Hoses and cables run straight through a turning steel tube in a painting robot's wrist, and must never touch it. This part stands still between the two.

- Datum: the floor of a round recess at the rear, 84.5 mm across and 11.2 mm deep. An 8 mm thick hose guide fills the rear of the recess and can hold this part against the floor.
- From the recess forward, the passage is 70 mm in diameter. The turning tube starts about 22 mm in.
- A rotating bend of 62 mm bore begins 209.8 mm from the datum. The hoses pass on into it.
- The bundle is about 50 mm across, and twists and slides a little as the wrist rolls.
- A hose may leak solvent.
- 200 a year.

Hoses rub on the inside of this part and the turning tube may brush its outside, so low friction and resistance to solvent decide the material: PTFE. Plain PTFE is not safe here, though: the rubbing hoses charge it, and a spark can light the vapour of leaked solvent. So the material is an antistatic, carbon-filled PTFE with a surface resistance under 1 GΩ, which drains the charge into the earthed aluminium round the recess. It is a plain round shape, turned from tube. The same hoses rub on the hose guide and the bend, so the designers of those two are asked for an antistatic plastic under the same limit, with a path to earth.

The outside is 69.2 mm, which leaves 0.4 mm all round in the 70 mm passage. The bore is 62 mm, the same as the bend's, so the hoses meet no step. That makes the wall 3.6 mm.

A flange 84.2 mm across and 3 mm thick sits at the rear. It lies on the floor of the recess, and the hose guide shuts it in with about 0.2 mm of play, so no screw or glue is needed in soft PTFE. The tube reaches 207.3 mm forward and stops 2.5 mm before the bend. A gap of 0.5 mm would be too little: when the wrist runs 25 °C warmer, PTFE grows by about 0.7 mm over this length (0.00013 per °C) and the metal round it by only 0.1 mm, so the gap would close and the tube would rub on the turning bend. PTFE also grows by about 0.4% between 19 and 25 °C, which adds 0.8 mm to a tube that is turned in a cool workshop. Together that is 1.4 mm more than the metal, and about 1.1 mm of the gap remains. Across the gap the turning tube stands 4 mm back from the bore, out of the hoses' reach. The flange has only 0.3 mm of room across the recess, and the same 0.4% would fill it, so in a cool workshop the flange is turned to 83.9 mm, which becomes 84.2 mm at 25 °C.

CAD program (OpenSCAD, mm):

```openscad
// Liner, of antistatic, carbon-filled PTFE. Z runs forward along its axis, from z = 0 where the wrist's axes 4 and 5 cross; the floor of the recess, the brief's datum, is at z = -247.8.

$fn = 96;

FOREARM = 1285;  // elbow to where axes 4 and 5 cross
BEAM_END = 1026;
INPUT_REAR = BEAM_END - FOREARM;
LINER_D = 69.2;
LINER_BORE = 62;
LINER_LEG = 38;
LINER_GAP = 2.5;  // to the turning bend, as PTFE grows more than the metal round it
LINER_PROFILE = [
    [LINER_BORE / 2, INPUT_REAR + 8.2],
    [84.2 / 2, INPUT_REAR + 8.2],
    [84.2 / 2, INPUT_REAR + 11.2],
    [LINER_D / 2, INPUT_REAR + 11.2],
    [LINER_D / 2, -LINER_LEG - LINER_GAP],
    [LINER_BORE / 2, -LINER_LEG - LINER_GAP],
];

rotate_extrude()
    polygon(LINER_PROFILE);
```
